- Grip on the sloping side of an outdoor robot; four of them let people carry it. The side slopes at 47° to the ground, and the grip runs level along it.
- The robot weighs up to 100 kg, so reckon 250 N on each.
- It stands on a flat painted surface. Two M6 threads lie 100 mm apart, starting 5 mm below that surface, and can be reached only from outside.
- Three gloved fingers must fit under it.
- Nothing may catch sleeves or cables: no loose parts, no screw heads standing out beside the grip.
- Rain, road salt and scratches from rings and tools.
- 800 a year.

Screws from outside usually mean feet with flanges, which stick out. Here the screws go down inside the bar itself. A 14 mm round bar of 304 stainless is bent to a bow with 100 mm between the centres of its legs and 45 mm to its centreline. Under it, 86 x 38 mm is free for fingers. A bow of 32 mm would leave only 25 mm: a large finger in a work glove is about that thick itself, and handbooks give gloved fingers some 38 mm.

Each foot has a 6.6 mm hole with a seat 8 mm up, and above that a 10.5 mm pocket for the M6 head. From 14 mm up the pocket opens toward the handle's end, so screw and key get in past the bend. The long edges of this slot meet the bar's skin at only about 41°, where a hand or sleeve can touch them. Left sharp they could cut, so they are rounded to 0.5 mm before polishing.

That slot leaves the weakest section, about 44 mm². On the 47° slope a straight lift pulls each leg with 85 N, which is only 2 MPa, but also pushes it sideways with 91 N, 31 mm above the slot's lower end. That bends the open section with 2.8 N m and twists it too, so a proof load has to confirm it, pulled straight up with the handle on its slope. Stainless steel, polished, has no coat that rings could scratch through.

CAD program (FreeCAD, mm):

```python
"""Handle."""

import math

import FreeCAD as App
import Part
from FreeCAD import Vector

Z = Vector(0, 0, 1)
SIDES = (1, -1)
CLEAR = {3: 3.4, 4: 4.5, 5: 5.5, 6: 6.6, 8: 9}
HANDLE_D = 14
HANDLE_SPAN = 100
HANDLE_H = 45  # leaves 38 under the bar for gloved fingers
HANDLE_R = 21
HANDLE_SEAT, HANDLE_LIP, HANDLE_POCKET_D = 8, 14, 10.5
HANDLE_EDGE_R = 0.5  # on the pockets' open edges, before polishing


def both_sides(points):
    """An outline from its +x half."""
    return [*points, *((-x, *rest) for x, *rest in reversed(points))]


def holes(shape, points, way, d, depth):
    """Holes that start at these points and go this way."""
    for p in points:
        shape = shape.cut(Part.makeCylinder(d / 2, depth, Vector(*p), way))
    return shape


def handle_feet(y):
    return y - HANDLE_SPAN / 2, y + HANDLE_SPAN / 2


def handle_path():
    x, z, r = HANDLE_SPAN / 2, HANDLE_H, HANDLE_R
    c = r * (1 - math.sqrt(0.5))  # from the corner to the middle of its arc, along x and z
    p = [Vector(x, 0, z) for x, z in both_sides([(x, 0), (x, z - r), (x - c, z - c), (x - r, z)])]
    return Part.Wire([
        Part.LineSegment(p[0], p[1]).toShape(),
        Part.Arc(p[1], p[2], p[3]).toShape(),
        Part.LineSegment(p[3], p[4]).toShape(),
        Part.Arc(p[4], p[5], p[6]).toShape(),
        Part.LineSegment(p[6], p[7]).toShape(),
    ])


def handle_pocket(side):
    """Above its lip, a screw's pocket is open toward the handle's end."""
    x, r = side * HANDLE_SPAN / 2, HANDLE_POCKET_D / 2
    end = x + side * HANDLE_D
    a, b = Vector(x, -r, HANDLE_LIP), Vector(x, r, HANDLE_LIP)
    c, d = Vector(end, r, HANDLE_LIP), Vector(end, -r, HANDLE_LIP)
    outline = Part.Wire([
        Part.Arc(a, Vector(x - side * r, 0, HANDLE_LIP), b).toShape(),
        Part.LineSegment(b, c).toShape(),
        Part.LineSegment(c, d).toShape(),
        Part.LineSegment(d, a).toShape(),
    ])
    return Part.Face(outline).extrude(Z * HANDLE_H)


profile = Part.Wire([Part.Circle(Vector(HANDLE_SPAN / 2, 0, 0), Z, HANDLE_D / 2).toShape()])
handle = handle_path().makePipeShell([profile], True, False)
handle = holes(handle, [(x, 0, 0) for x in handle_feet(0)], Z, CLEAR[6], HANDLE_SEAT)
handle = holes(handle, [(x, 0, HANDLE_SEAT) for x in handle_feet(0)], Z, HANDLE_POCKET_D, HANDLE_H)
for s in SIDES:
    handle = handle.cut(handle_pocket(s)).removeSplitter()
# each pocket's two upright edges on the bar's skin; the rounding runs on over the bend
upright = [e for e in handle.Edges if isinstance(e.Curve, Part.Line) and abs(e.Curve.Direction.z) > 0.999]
handle = handle.makeFillet(
    HANDLE_EDGE_R,
    [e for e in upright if abs(e.CenterOfMass.x) > HANDLE_SPAN / 2 + 1 and abs(e.CenterOfMass.y) > 1],
)

result = handle
Part.show(result)
```
